- Ends the swing of a folding push handle. The handle's arm comes to rest across it.
- It stands on a stainless plate 5 thick, in a 14 hole, for good.
- The arm's end is a round bar 28 across. At rest its axis crosses the pin's axis at a distance of 22, and lies 19.7 outside the plate's face.
- Worst load: a person leans on the folded handle with 400 N, shared by two arms. The grip is 362 from the pivot and the pin 48, so each pin takes 1,508 N.
- Wet hands, detergent.
- Four per machine, 8,000 a year.

The distance of 22, less the arm's radius of 14, leaves 8, so the pin is 16 across. Two crossed round bars touch at a point 19.7 from the plate. The pin bends there with 1,508 × 19.7 = 29.7 N m, which over 402 mm³ gives 74 MPa.

A spigot of 13.8 drops into the plate's hole and is as long as the plate is thick, so it can be welded flush. If the shoulder gave no support at all, the spigot alone would see 115 MPa, still well under the yield of 304. That steel also welds to the plate without a filler of another kind and needs no coating that the arm would wear off.

The pin stands 24 out of the plate, 4 past the contact. It is turned and parted off from bar, with a small chamfer on the spigot to find the hole.

The model, in build123d:

```python
"""Stop pin."""

from build123d import *

PIVOT_PLATE = 5
PLATE_HOLE = 14
STOP_D = 16
PLATE_SPIGOT = [(0, -PIVOT_PLATE), (PLATE_HOLE / 2 - 0.6, -PIVOT_PLATE), (PLATE_HOLE / 2 - 0.1, 0.5 - PIVOT_PLATE), (PLATE_HOLE / 2 - 0.1, 0)]
STOP_PIN = [*PLATE_SPIGOT, (STOP_D / 2, 0), (STOP_D / 2, 24), (0, 24)]
outline = STOP_PIN

with BuildPart() as part:
    with BuildSketch(Plane.XZ):
        Polygon(*outline, align=None)
    revolve(axis=Axis.Z)

result = part.part
```
